A robot vacuum tips onto its tail when its rear bin is full, so it carries ballast near its nose. Four identical pieces are stacked there, 400,000 a year, and each should weigh at least 85 g. Measured from the midpoint between two screw posts, the 2.9 mm screws stand at x ±48 mm, and two 6 mm posts that carry a circuit board pass up through the stack at x ±36, y +3. The room is 112 mm wide, runs from y −19 to +22, and is 16 mm high including the screw heads. It is indoors, with some damp from a mop.

Ballast in a shallow space wants a dense, cheap material, so this is a steel blank. One solid block would be about 12 mm thick and would have to be sawn and drilled; in four layers, each plate is 3.04 mm thick and can be blanked and pierced in one press stroke. At 400,000 a year that settles it.

The outline is 110 × 38 mm with 4 mm corners, which nearly fills the room. After the holes it leaves 4,067 mm² × 3.04 mm × 7.85 g/cm³ = 97 g. Four plates stack to 12.2 mm, which leaves almost 4 mm for the screw heads.

The screw holes are 3.4 mm, wider than the sheet is thick, so the punches last. The holes for the board's posts are 7.2 mm, 0.6 mm clear all round. Zinc plating of 5 µm keeps off rust from the damp.

The model, in build123d:

```python
"""Weight plate. Four of them keep the centre of mass ahead of the wheels when tank and bin are full.

The origin is the robot's centre; the midpoint between the screw posts is at x 0, y -124.
"""

from build123d import *

DRAFT = 0.5
CLEAR = 3.2
POST_D = 7.2
SIDES = (1, -1)  # left, right
WEIGHT_X = 55
WEIGHT_Y = (-141, -103)
WEIGHT_T = 3.04
WEIGHT_SCREWS = [(s * 48, -124) for s in SIDES]
BOARD_Y = -93
BOARD_HOLES = [(s * x, y) for s in SIDES for x, y in ((58, 27), (36, -28))]


def rect(x0, x1, y0, y1, r=0):
    with BuildSketch() as outline:
        with Locations(((x0 + x1) / 2, (y0 + y1) / 2)):
            RectangleRounded(abs(x1 - x0), abs(y1 - y0), r) if r else Rectangle(abs(x1 - x0), abs(y1 - y0))
    return outline.sketch


def disc(d, *places):
    with BuildSketch() as outline:
        with Locations(*(places or [(0, 0)])):
            Circle(d / 2)
    return outline.sketch


def prism(outline, start, end, along="z", taper=DRAFT, r=0):
    """Full size at start, drafted toward end, and rounded there with r. Along x the sketch shows (y, z), along y it shows (x, z)."""
    plane, way = {"z": (Plane.XY, 1), "x": (Plane.YZ, 1), "y": (Plane.XZ, -1)}[along]
    plane, length = plane.offset(way * start), way * (end - start)
    with BuildPart() as body:
        extrude(plane * outline, length, dir=plane.z_dir)
        if taper:
            neutral = Plane(plane.origin, z_dir=plane.z_dir * length)
            sides = lambda solid: [f for f in solid.faces() if abs(f.normal_at().dot(plane.z_dir)) < 0.5]
            add([solid.draft(sides(solid), neutral, taper) for solid in body.solids()], mode=Mode.REPLACE)
        if r:
            fillet(body.faces().group_by(Axis(plane.origin, plane.z_dir * length))[-1].edges(), r)
    return body.part


def pad(outline, start, end, along="z", taper=DRAFT, r=0):
    add(prism(outline, start, end, along, taper, r))


def pocket(outline, start, end, along="z", taper=DRAFT, r=0):
    add(prism(outline, start, end, along, taper, r), mode=Mode.SUBTRACT)


def plate(outline, start, end, along="z"):
    pad(outline, start, end, along, 0)


def pierce(outline, start, end, along="z"):
    pocket(outline, start, end, along, 0)


BOARD_SCREWS = [(x, BOARD_Y + y) for x, y in BOARD_HOLES]

with BuildPart() as weight:
    plate(rect(-WEIGHT_X, WEIGHT_X, *WEIGHT_Y, 4), 0, WEIGHT_T)
    pierce(disc(POST_D, *BOARD_SCREWS[1::2]) + disc(CLEAR + 0.2, *WEIGHT_SCREWS), 0, WEIGHT_T)

result = weight.part
```
